Design the arm that carries one motor of a racing quadcopter. Datum: craft centre, X right, Y forward, mm.

Inner end: clamped between two flat plates out to about 27 from the centre, by M3 bolts at (8.5, 6.8) and (15.25, 15.25). Three other arms fill the other quadrants.

Outer end: motor axis at (86.5, 68). The motor is 28 across. Its foot takes M3 screws at 45 degrees to the arm, on diameters of 16 or 19. The screws are M3 x 6 from below, with 0.5 washers and 1.65 heads. The foot's thread is 4 deep and the coils start 0.6 above it. The shaft and its 6 mm clip project 1.5 below the foot.

Three 1.8 mm wires lie along the top. Thrust is 11 N up. A fall puts 0.8 J into the outer tip, and the arm must spring back. Keep it light. 4,000 a year.

The fall decides this part. I rout it from 4 mm 7075-T6, 11.5 mm wide. With the tip 130 mm from the centre, the root yields at 503 x 30 / 103 = 147 N, and I estimate 1.06 J stored by then, to be drop-tested. Thrust gives only 11 x 83 / 30 = 30 MPa.

The root's edges lie 0.1 mm off both axes, so neighbouring arms lie 0.2 mm apart and, once that play is taken up, keep each other from turning. The pad ends in a point 6 mm beyond the motor, to take knocks before the motor does.

Under the motor a 2 mm recess takes the washers and all but 0.15 mm of the heads. The screws then enter the foot by 3.5 mm and cannot reach the coils. Four slots accept both hole circles, and an 8.5 mm eye clears the clip.

A channel 1 mm deep under the shank saves mass. It starts 50 mm out and widens to 7.5 mm as the moment falls, so it is nowhere weaker than the root. The top edges are chamfered 0.5 mm.

CAD program (CadQuery, mm):

```python
"""Arm. Lies as the front right arm, and serves at the rear left too."""

import math
import cadquery as cq

MOTOR_X, MOTOR_Y = 86.5, 68
ARM_ANGLE = math.degrees(math.atan2(MOTOR_Y, MOTOR_X))
ARM_REACH = math.hypot(MOTOR_X, MOTOR_Y)
ARM_T = 4
POST = 30.5 / 2  # standard 30.5 mm square of M3 holes
M3_CLEAR = 3.2
ARM_BOLT = (8.5, 6.8)
CORNER_R = 2
ARM_W, ARM_GAP, ARM_CHAMFER = 11.5, 0.1, 0.5
ARM_ROOT = [(ARM_GAP, 4, 1), (4, ARM_GAP, 1), (15.5, ARM_GAP, 0.8)]
ARM_PAD = [(-14, ARM_W / 2, 6), (-8, 14, 2.5), (-3.5, 14, 2.5), (0.5, 11.6, 3), (7, 15, 3.5), (21.3, 0, 3)]
ARM_EYE_D = 8.5
ARM_RECESS, ARM_RECESS_DEPTH = [(-13, 4.2), (-7.1, 12.3), (-4, 12.3), (0.5, 9.8), (6.7, 12.9), (19, 0)], 2
ARM_CHANNEL, ARM_CHANNEL_DEPTH, POCKET_R = [(-60, 1.8), (-38, 3.75), (-11, 3.75)], 1, 1.7
FOOT_HOLES = [(9.5, 45), (8, 135), (9.5, 225), (8, 315)]  # standard 16 x 19 mm M3 foot: radius, angle


def polar(radius, angle):
    return radius * math.cos(math.radians(angle)), radius * math.sin(math.radians(angle))


def both_flanks(half):
    """One flank of an arm's outline, along and across from the motor's axis, closed by the other; in the frame's X and Y."""
    other = [(along, -across, *rest) for along, across, *rest in half if across]
    return [(*along_arm(ARM_REACH + along, across), *rest) for along, across, *rest in other + half[::-1]]


def outline(corners, radius=CORNER_R):
    """A polygon with rounded corners."""
    wire = cq.Wire.makePolygon([cq.Vector(*corner[:2]) for corner in corners], close=True)
    for corner in corners:
        vertex = min(wire.Vertices(), key=lambda v: math.dist(corner[:2], (v.X, v.Y)))
        wire = wire.fillet2D((*corner, radius)[2], [vertex])
    return cq.Workplane("XY").newObject([wire]).toPending()


def along_arm(along, across=0):
    """A point of the front right arm, in the frame's X and Y."""
    (ax, ay), (bx, by) = polar(along, ARM_ANGLE), polar(across, ARM_ANGLE + 90)
    return ax + bx, ay + by


def arm_windows():
    """The eye under the shaft's end, and four slots that take a motor foot of 16 or 19 mm."""
    near, far = sorted({radius for radius, _ in FOOT_HOLES})
    motor = cq.Plane(origin=(MOTOR_X, MOTOR_Y, 0), xDir=(MOTOR_X, MOTOR_Y, 0), normal=(0, 0, 1))
    return (
        cq.Workplane(motor)
        .circle(ARM_EYE_D / 2)
        .polarArray((near + far) / 2, FOOT_HOLES[0][1], 360, len(FOOT_HOLES))
        .slot2D(far - near + M3_CLEAR, M3_CLEAR)
    )


def arm_outline():
    slope, lift = math.tan(math.radians(ARM_ANGLE)), ARM_W / 2 / math.cos(math.radians(ARM_ANGLE))
    heel_x = ARM_ROOT[-1][0]
    return outline([*ARM_ROOT, (heel_x, heel_x * slope - lift), *both_flanks(ARM_PAD), (ARM_GAP, ARM_GAP * slope + lift, 1)])


arm = arm_outline().extrude(ARM_T).faces(">Z").edges().chamfer(ARM_CHAMFER)
for pocket, depth in ((ARM_RECESS, ARM_RECESS_DEPTH), (ARM_CHANNEL, ARM_CHANNEL_DEPTH)):
    arm = arm.cut(outline(both_flanks(pocket), POCKET_R).extrude(depth))
arm = arm.cut(arm_windows().extrude(ARM_T))
bolts = cq.Workplane("XY").pushPoints([ARM_BOLT, (POST, POST)]).circle(M3_CLEAR / 2).extrude(ARM_T)

result = arm.cut(bolts)
```
